Please design the seal between the two halves of a small outdoor gearbox, IP54, with some grease inside. We build 50,000 a year, one seal in each.

Take the screw axis as X0 Y0. The joint's outline is an arc of 19.5 mm radius about Y36, straight sides at X±19.5 down to Y−11, then slopes to a flat 19 mm wide at Y−22, with 1.2 mm corners. The cover's wall is 2.2 mm wide all round, but for a notch in its rim, 9 mm wide, on the arc at 45° from +X towards +Y. A soft TPE strain relief fills the notch and bears on the seal. The base has a guiding lip that starts 2.4 mm inside the outline. It is cut away to 3 mm radius round each screw, and for 12 mm at the notch. M3 screws pass at (±16.5, −7.3) and (0, 52.5), through cover bosses of 2.7 mm radius. Metal stops hold the closed gap at 0.65 mm.

With the gap fixed by metal, thickness alone sets the squeeze. I take 0.8 mm, which closes by 0.15 mm, or 19 %. Under the strain relief the squeeze is less, since the TPE yields too; there the seal depends on how firmly the notch holds the relief down. NBR stands the grease.

The web follows the cover's 2.2 mm wall and stays 0.2 mm clear of the base's lip, so the lip locates the gasket during assembly. At each screw it widens into an eye of 2.7 mm radius with a 3.4 mm hole, which matches the boss above and seals round the screw.

A web this narrow is too fine for a steel-rule die, so the gasket is pressed in a mould. It is flat on both sides and fits either way up.

The part in FreeCAD (millimetres):

```python
"""Gearbox gasket."""

import math
import FreeCAD as App
import Part
from FreeCAD import Vector

M3_CLEAR = 3.4
MOTOR_Y = 36
BOX_R = 19.5
BOX_KNEE, BOX_BOTTOM, BOX_FOOT = -11, -22, 9.5  # where the chamfers start and end, and half the flat between them
BOX_CORNER = 1.2
BOX_WALL = 2.2
COVER_SCREWS = [(-16.5, -7.3), (16.5, -7.3), (0, MOTOR_Y + 16.5)]
SCREW_BOSS_R = 2.7
SEAM_GASKET_T = 0.8


def slope(angle):
    return math.tan(math.radians(angle))


def bearing_to(start, end):
    return math.degrees(math.atan2(end[1] - start[1], end[0] - start[0]))


def gearbox_outline(inset=0):
    chamfer_angle = bearing_to((BOX_FOOT, BOX_BOTTOM), (BOX_R, BOX_KNEE))
    radius, bottom = BOX_R - inset, BOX_BOTTOM + inset
    knee, foot = BOX_KNEE + inset * slope(45 - chamfer_angle / 2), BOX_FOOT - inset * slope(chamfer_angle / 2)
    arc = Part.Arc(Vector(radius, MOTOR_Y, 0), Vector(0, MOTOR_Y + radius, 0), Vector(-radius, MOTOR_Y, 0)).toShape()
    points = [(-radius, MOTOR_Y), (-radius, knee), (-foot, bottom), (foot, bottom), (radius, knee), (radius, MOTOR_Y)]
    sides = Part.makePolygon([Vector(x, y, 0) for x, y in points])
    outline = Part.Face(Part.Wire([arc] + sides.Edges)).extrude(Vector(0, 0, SEAM_GASKET_T))
    # the upright edges at the knees and the feet
    corners = [
        e for e in outline.Edges
        if abs(e.CenterOfMass.z - SEAM_GASKET_T / 2) < 1e-4 and e.CenterOfMass.y < 0
    ]
    return outline.makeFillet(BOX_CORNER, corners)


bosses = [Part.makeCylinder(SCREW_BOSS_R, SEAM_GASKET_T, Vector(x, y, 0)) for x, y in COVER_SCREWS]
holes = [Part.makeCylinder(M3_CLEAR / 2, SEAM_GASKET_T + 2, Vector(x, y, -1)) for x, y in COVER_SCREWS]

gasket = gearbox_outline().cut(gearbox_outline(BOX_WALL))
gasket = gasket.multiFuse(bosses).removeSplitter()
gasket = gasket.cut(holes)

result = gasket
Part.show(result)
```
